A 12.7 kg laboratory detector, 600 a year, needs one earthed frame for all its units, open above and at the sides for assembly. With x from the case's left side, y from the frame's front and z from the table, in mm, M5 feet stand at x/y 31/57, 253/57, 31/378 and 253/378, and the floor, at z 20, carries an optical bench (M4 at 22/110, 160/110, 36/11, 160/12), lamp supply (M4, 70 x 130 about 85/315), 24 V supply (M3, 62 x 74 about 185/320), board carrier (M4 at 264/270, 264/345, 264/420) and a tray under a drain at 123/50. A moulded front, through which lamp, cell, keypad and switch are reached, screws on at x/z 11.5/85, 11.5/185, 140/185, 164/44, 228/44 and 272/196; the rear takes 80 mm fans at 197/151, 52.5/151 and 52.5/67.5, a C14 inlet with fuse drawer at 195/44 and signal sockets; M4 earth studs are pressed into the floor at x/y 160/400 and 42/170 and into the rear at x/z 263.5/125 and 241/61.5; a cover 281 wide inside screws on at y 69, 226, 383, z 33.5.

Bench, supplies and board carrier go in from above, and the sides stay open for assembly, so floor, front and rear are one folded sheet, and the sides are flanges only 26 mm high. That is enough for the cover's screws. The flanges measure 281 mm over their outsides, so the cover lies against them. They end 4.5 mm short of the front and rear walls, and the corners need no welding.

The sheet is 1.5 mm aluminium 5052, laser-cut and folded on one inside radius of 1.5 mm. With its flanges it has about 0.25 m² before the openings: 1.0 kg, where steel would weigh 2.9.

A thread in 1.5 mm would give M4 only two turns (1.5 / 0.7). The holes for feet and cover therefore take self-clinching nuts, 6.4 mm for M5 and 5.4 mm for M4.

Large windows in the front wall free the lamp, cell, keypad and switch. Behind the fans the rear wall is perforated with 3.8 mm holes, which let air out and keep fingers off the blades.

The part in CadQuery (millimetres):

```python
"""Chassis."""

from math import dist
import cadquery as cq

CLEAR = {2: 2.4, 3: 3.4, 4: 4.5}
CLINCH = {4: (5.4, 7.9), 5: (6.4, 8.7)}  # shank and body of the self-clinching nuts
T, BEND = 1.5, 1.5  # sheet and its inside radius
WIDTH = 284
DEPTH = 445.5
TOP = 208
FLOOR = 20
DECK, REAR, WALL_TOP = FLOOR + T, DEPTH - 2, TOP - 3.5  # the chassis ends short of the cover's rim and bends
COVER_SCREWS, COVER_SCREW_Z = (69, 226, 383), 33.5
FEET = [(x, y) for x in (31, WIDTH - 31) for y in (57, 378)]
VENT_D, VENT_PITCH, VENT_COLUMN = 3.8, 5, 4.5
FAN_PITCH = 71.5
FANS = [(197, 151), (52.5, 151), (52.5, 67.5)]
FAN_RIVETS = [(x + i * FAN_PITCH / 2, z + j * FAN_PITCH / 2) for x, z in FANS for i in (-1, 1) for j in (-1, 1)]
INLET, SERIAL, COUPLER, BUS, TERMINAL = (195, 44), (170.5, 86), (214, 87), (256, 85), (251.4, 160)
INLET_EAR, SERIAL_EAR, COUPLER_EAR, BUS_EAR = 18, 12.5, 19, 23.4
REAR_STUDS = [(263.5, 125), (241, 61.5)]
EARTH, LAMP_EARTH = (160, 400), (42, 170)
LAMP_SUPPLY, DC_SUPPLY = (85, 315), (185, 320)
LAMP_SUPPLY_HOLES = [(i * 35, j * 65) for i in (-1, 1) for j in (-1, 1)]
DC_SUPPLY_HOLES = [(i * 31, j * 37) for i in (-1, 1) for j in (-1, 1)]
CARRIER_SCREWS = [(264, 270), (264, 345), (264, 420)]
BENCH_SCREWS = [(22, 110), (160, 110), (36, 11), (160, 12)]
TRAY_X = 123
TRAY_SCREWS = [(TRAY_X - 11, 13), (TRAY_X + 11, 13)]
DRAIN = (TRAY_X, 50)
BEZEL_BOSSES = [(11.5, 85), (11.5, 185), (164, 44), (140, 185), (228, 44), (272, 196)]


def fold(workplane, length, left, right, top):
    """Sheet bent to a U, from the outsides of its walls and their top."""
    outside = BEND + T
    return (
        workplane.moveTo(left, top)
        .lineTo(left, FLOOR + outside)
        .tangentArcPoint((left + outside, FLOOR), relative=False)
        .lineTo(right - outside, FLOOR)
        .tangentArcPoint((right, FLOOR + outside), relative=False)
        .lineTo(right, top)
        .lineTo(right - T, top)
        .lineTo(right - T, DECK + BEND)
        .tangentArcPoint((right - outside, DECK), relative=False)
        .lineTo(left + outside, DECK)
        .tangentArcPoint((left + T, DECK + BEND), relative=False)
        .lineTo(left + T, top)
        .close()
        .extrude(length)
    )


def vents(x, columns, low, high):
    """Staggered columns of vent holes."""
    rows = range(int((high - low) / VENT_PITCH) + 1)
    holes = [(x + i * VENT_COLUMN, low + (j + i % 2 / 2) * VENT_PITCH) for i in columns for j in rows]
    return [hole for hole in holes if hole[1] <= high]


FAN_VENTS = [hole for (x, low), (_, high) in ((FANS[0], FANS[0]), (FANS[2], FANS[1])) for hole in vents(x, range(-8, 9), low - 37.5, high + 37.5)
             if min(dist(hole, rivet) for rivet in FAN_RIVETS) > 8.5 and abs(hole[0] - x) + max(hole[1] - high, low - hole[1]) < 61]

chassis = fold(cq.Workplane("YZ", origin=(3 * T, 0, 0)), WIDTH - 6 * T, 0, REAR, WALL_TOP)
chassis = chassis.union(fold(cq.Workplane("XZ", origin=(0, REAR - 6, 0)), REAR - 12, T, WIDTH - T, 46))
chassis = chassis.cut(
    cq.Workplane("YZ").pushPoints([(y, COVER_SCREW_Z) for y in COVER_SCREWS]).circle(CLINCH[4][0] / 2).extrude(WIDTH)
)

# floor
floor = cq.Workplane("XY", origin=(0, 0, FLOOR))
for d, places in (
    (CLINCH[5][0], FEET),
    (CLEAR[4], BENCH_SCREWS + TRAY_SCREWS + CARRIER_SCREWS),
    (CLEAR[4], [(LAMP_SUPPLY[0] + x, LAMP_SUPPLY[1] + y) for x, y in LAMP_SUPPLY_HOLES]),
    (CLEAR[3], [(DC_SUPPLY[0] + x, DC_SUPPLY[1] + y) for x, y in DC_SUPPLY_HOLES]),
    (4, [EARTH, LAMP_EARTH]),
    (10, [DRAIN]),
):
    chassis = chassis.cut(floor.pushPoints(places).circle(d / 2).extrude(T))

# front wall: windows for lamp, cell, keypad and rocker
front = cq.Workplane("XZ")
for xs, zs in (((17, 106), (28, 197)), ((106, 149), (76, 130)), ((165, 260), (64, 190)), ((238, 273), (32, 56))):
    window = front.center(sum(xs) / 2, sum(zs) / 2).rect(xs[1] - xs[0], zs[1] - zs[0]).extrude(-T)
    chassis = chassis.cut(window)
chassis = chassis.cut(front.pushPoints(BEZEL_BOSSES).circle(CLEAR[4] / 2).extrude(-T))

# rear panel; the inlet's cut-out is for a C14 with fuse drawer
rear = cq.Workplane("XZ", origin=(0, REAR, 0))
for place, size in ((INLET, (27.5, 32)), (SERIAL, (18.5, 11)), (COUPLER, (17, 23)), (BUS, (16, 39)), (TERMINAL, (23, 42))):
    chassis = chassis.cut(rear.pushPoints([place]).rect(*size).extrude(T))
ears = [(x + side * ear, z) for (x, z), ear in ((INLET, INLET_EAR), (SERIAL, SERIAL_EAR), (COUPLER, COUPLER_EAR)) for side in (-1, 1)]
for d, places in (
    (5.2, FAN_RIVETS),
    (4, REAR_STUDS),
    (CLEAR[3], ears + [(BUS[0], BUS[1] + side * BUS_EAR) for side in (-1, 1)]),
    (VENT_D, FAN_VENTS),
):
    chassis = chassis.cut(rear.pushPoints(places).circle(d / 2).extrude(T))

result = chassis
```
